Each hook of a robot's two balance springs hangs on a ball bearing, so that it can swing without rubbing. We need the ring that carries the hook on that bearing. Two equal rings, put on from either side, meet at the bearing's middle plane; take that plane as zero.

The bearing is 28 mm across and 8 mm wide, and only its outer ring may be touched. The hook is 6.5 mm round wire with an inside diameter of 35 mm. It pulls with up to 640 N and must not slip off sideways. On one side a fixed stem of 18 mm diameter comes close to the bearing's face, and the ring has to clear it.

Dusty, with some spatter. 8,000 a year.

The two halves form the hook's groove between them: each has a 34.9 mm seat, then a slope up to a 39 mm rim. Together they make a groove that holds the wire at its middle and stands about 2 mm up each side of it.

Each half is bored 27.98 mm and pressed 4 mm onto the bearing, so the pair covers its full width. A lip, 1.5 mm thick, then stops on the outer ring's face. Its 24 mm hole clears the 18 mm stem by 3 mm all round. That makes the half 5.5 mm wide.

With both halves alike there is one part to make and no left or right. It is turned complete from free-cutting bar, which suits 8,000 a year, and blackened.

The part in build123d (millimetres):

```python
"""Spring thimble."""

import math
from collections import namedtuple
from build123d import *

PLAN = Plane.XY
LEAD_IN = 0.5                 # chamfer at the mouth of each seat
PITCH = {3: 0.5, 4: 0.7, 5: 0.8, 6: 1, 8: 1.25, 10: 1.5, 12: 1.5, 16: 2}      # M12 has a fine thread here
CLEAR = {3: 3.4, 4: 4.5, 5: 5.5, 6: 6.6, 8: 9, 10: 11, 12: 13, 16: 18}


def polar(radius, angle, about=(0, 0)):
    return about[0] + radius * math.cos(math.radians(angle)), about[1] + radius * math.sin(math.radians(angle))


def grid(x, y, about=(0, 0)):
    return [(about[0] + i * x, about[1] + j * y) for i, j in ((1, 1), (-1, 1), (-1, -1), (1, -1))]


def discs(spots, radius):
    """An outline is the band round some discs (x, y, radius)."""
    return [(x, y, radius) for x, y in spots]


def grown(outline, by):
    return [(x, y, r + by) for x, y, r in outline]


def bearing_of(a, b):
    return math.degrees(math.atan2(b[1] - a[1], b[0] - a[0]))


Spur = namedtuple("Spur", "module teeth shift z0 z1 backlash")
BEVEL_BACKLASH = 0.035
SPRING_D = 48
SPRING_WIRE = 6.5
HOOK_R = (SPRING_D - SPRING_WIRE) / 2


def band(outline):
    """The wire round an outline's discs: arcs and their common tangents."""
    def reach(disc, a):
        return disc[0] * math.cos(a) + disc[1] * math.sin(a) + disc[2]
    round_trip = [max(outline, key=lambda disc: reach(disc, math.radians(a / 2 + 0.1))) for a in range(720)]
    used = [disc for disc, before in zip(round_trip, round_trip[-1:] + round_trip) if disc != before]
    if not used:
        x, y, r = round_trip[0]
        return Wire([Edge.make_circle(r, Plane((x, y, 0), (1, 0, 0), (0, 0, 1)))])
    pairs = list(zip(used, used[1:] + used[:1]))
    normals = [bearing_of(a, b) - math.degrees(math.acos((a[2] - b[2]) / math.dist(a[:2], b[:2]))) for a, b in pairs]
    edges = []
    for (a, b), start, end in zip(pairs, normals[-1:] + normals, normals):
        middle = start + (end - start) % 360 / 2
        edges.append(Edge.make_three_point_arc(*(polar(a[2], angle, a) for angle in (start, middle, end))))
        edges.append(Edge.make_line(polar(a[2], end, a), polar(b[2], end, b)))
    return Wire(edges)


def prism(plane, outline, z0, z1):
    wire = band(outline) if len(outline[0]) == 3 else Wire.make_polygon(outline)
    return plane.location * Solid.extrude(Face(Pos(0, 0, z0) * wire), (0, 0, z1 - z0))


def spun(points, plane=PLAN, at=(0, 0)):
    """A half section of (radius, height) points, revolved."""
    return plane.location * Pos(*at) * Solid.revolve(Face(Wire.make_polygon([(r, 0, z) for r, z in points])), 360, Axis.Z)


def cutters(cut):
    if cut.kind in ("pocket", "face"):
        return [prism(cut.plane, cut.spots, cut.z0, cut.z1)]
    if cut.kind in ("rim", "gland"):      # a strip of width d inside the outline
        return [prism(cut.plane, cut.spots, cut.z0, cut.z1).cut(prism(cut.plane, grown(cut.spots, -cut.d), cut.z0, cut.z1))]
    if cut.kind == "line":
        return [prism(cut.plane, discs(ends, cut.d / 2), cut.z0, cut.z1) for ends in zip(cut.spots[::2], cut.spots[1::2])]
    if cut.kind == "arc":
        rim = Wire([Edge.make_three_point_arc(*cut.spots)]).offset_2d(cut.d / 2)
        return [cut.plane.location * Solid.extrude(Face(Pos(0, 0, cut.z0) * rim), (0, 0, cut.z1 - cut.z0))]
    r, depth, way = cut.d / 2, abs(cut.z1 - cut.z0), math.copysign(1, cut.z1 - cut.z0)
    if cut.kind == "tap":
        core = r - PITCH[cut.d] / 2
        wall = [(r, 0), (r, depth), (core, depth), (core, depth + 2 * PITCH[cut.d])]
    elif cut.kind == "sink":
        head, shank = 1.14 * cut.d, CLEAR[cut.d] / 2
        wall = [(head, 0), (shank, head - shank), (shank, depth)]
    elif cut.kind == "ream":
        wall = [(r, 0), (r, depth), (r - 0.1, depth), (r - 0.1, depth + 1)]
    elif cut.kind == "seat":
        wall = [(r + LEAD_IN, 0), (r, LEAD_IN), (r, depth)]
    else:
        wall = [(r, 0), (r, depth)]
    point = 0 if cut.kind in ("recess", "seat", "groove") else wall[-1][0] * math.tan(math.radians(20))
    section = [(x, cut.z0 + way * z) for x, z in [(0, 0), *wall, (0, wall[-1][1] + point)]]
    return [spun(section, cut.plane, at) for at in cut.spots]


def remove(*solids):
    add(list(solids), mode=Mode.SUBTRACT)


def machine(cuts):
    if cuts:
        remove(*(cutter for cut in cuts for cutter in cutters(cut)))


def tip_d(gear):
    return gear.module * (gear.teeth + 2 + 2 * gear.shift)


def half_tooth(radius, teeth, shift, backlash):
    """Half the angle of a 20 degree involute tooth of module 1 at a radius."""
    alpha = math.radians(20)
    roll = math.acos(min(1, teeth / 2 * math.cos(alpha) / radius))
    thick = math.pi / 2 + 2 * shift * math.tan(alpha) - backlash
    return math.degrees(thick / teeth + math.tan(alpha) - alpha - math.tan(roll) + roll)


def spur_flank(gear, k, side):
    """One flank of a tooth: its root, and the foot, middle and tip of its curve. Tooth 0 stands on +x."""
    root, tip = gear.teeth / 2 + gear.shift - 1.25, gear.teeth / 2 + gear.shift + 1.05
    foot = max(root, gear.teeth / 2 * math.cos(math.radians(20)))
    return [polar(r * gear.module, 360 * k / gear.teeth + side * half_tooth(r, gear.teeth, gear.shift, gear.backlash / gear.module)) for r in (root, foot, (foot + tip) / 2, tip)]


def spur_gaps(gear):
    """All that the hob takes away."""
    edges = []
    for k in range(gear.teeth):
        up, down = spur_flank(gear, k, -1), spur_flank(gear, k, 1)
        edges += [Edge.make_three_point_arc(*up[1:]), Edge.make_line(up[3], down[3]), Edge.make_three_point_arc(*down[:0:-1])]
        corners = [down[1], down[0], *spur_flank(gear, k + 1, -1)[:2]]
        edges += [Edge.make_line(a, b) for a, b in zip(corners, corners[1:]) if a != b]
    waste = Face(band([(0, 0, tip_d(gear) / 2 + 2 * gear.module)]), [Wire(edges)])
    return [Pos(0, 0, gear.z0) * Solid.extrude(waste, (0, 0, gear.z1 - gear.z0))]


def cone_of(gear):
    """Pitch angle and cone distance of a bevel gear. Its apex is the origin; the teeth are stub teeth."""
    return math.degrees(math.atan2(gear.teeth, gear.mate)), gear.module * math.hypot(gear.teeth, gear.mate) / 2


def on_cone(gear, modules, toe=False):
    """(radius, height) of a point so many modules over the pitch cone, at the heel or the toe."""
    angle, length = cone_of(gear)
    z, r = polar(modules * gear.module, angle + 90, polar(length, angle))
    scale = 1 - gear.width / length if toe else 1
    return r * scale, z * scale


def bevel_flank(gear, steps):
    """One flank of the gap that lies on +x, at the heel: the root, and points along the involute up to the tip."""
    teeth = gear.teeth / math.cos(math.radians(cone_of(gear)[0]))
    foot, flank = max(-0.9, teeth / 2 * (math.cos(math.radians(20)) - 1)), []
    for height in (-1.05, *(foot + (0.95 - foot) * (k / steps) ** 1.5 for k in range(steps + 1))):
        up, across = polar(teeth / 2 + height, 180 / teeth - half_tooth(teeth / 2 + height, teeth, 0, BEVEL_BACKLASH / gear.module))
        r, z = on_cone(gear, up - teeth / 2)
        flank.append(Vector(r, across * gear.module, z))
    return flank


def gap_start(gear):
    """Where a gap begins, as a share of the cone distance; on a steep cone it runs out through the front face."""
    angle, length = cone_of(gear)
    return 0.95 - gear.width / length if angle > 60 else 0.98 * on_cone(gear, 0.8, toe=True)[1] / on_cone(gear, -1.05)[1]


def bevel_gaps(gear):
    def section(scale):
        r, z = on_cone(gear, 1.3)
        left = [p * scale for p in bevel_flank(gear, 6)]
        right, peak = [Vector(p.X, -p.Y, p.Z) for p in left], Vector(r, 0, z) * scale
        lines = [left[:2], right[:2], (left[0], right[0]), (left[-1], peak), (right[-1], peak)]
        return Wire([Edge.make_spline(left[1:]), Edge.make_spline(right[1:]), *(Edge.make_line(*ends) for ends in lines)])
    gap = Solid.make_loft([section(gap_start(gear)), section(1.02)], ruled=True)
    return [Rot(0, 0, 360 * k / gear.teeth) * gap for k in range(gear.teeth)]


EYE_HALF, GROOVE_R = 4, HOOK_R - SPRING_WIRE / 2 - 0.05
SPRING_THIMBLE = [(14.3, 0), (GROOVE_R, 0), (GROOVE_R, 1.6), (19.5, 4.1), (19.5, 5.2), (19.2, 5.5), (12.3, 5.5), (12, 5.2), (12, EYE_HALF), (13.99, EYE_HALF), (13.99, 0.3)]
section = SPRING_THIMBLE
cuts = ()
teeth = None
keyway = None

with BuildPart() as part:
    with BuildSketch(Plane.XZ):
        Polygon(*section, align=None)
    revolve(axis=Axis.Z)
    machine(cuts)
    if keyway:
        remove(prism(PLAN, grid(keyway.to / 2, keyway.w / 2, (keyway.to / 2, 0)), keyway.z0, keyway.z1))
    if teeth:
        remove(*(spur_gaps(teeth) if isinstance(teeth, Spur) else bevel_gaps(teeth)))

result = part.part
```
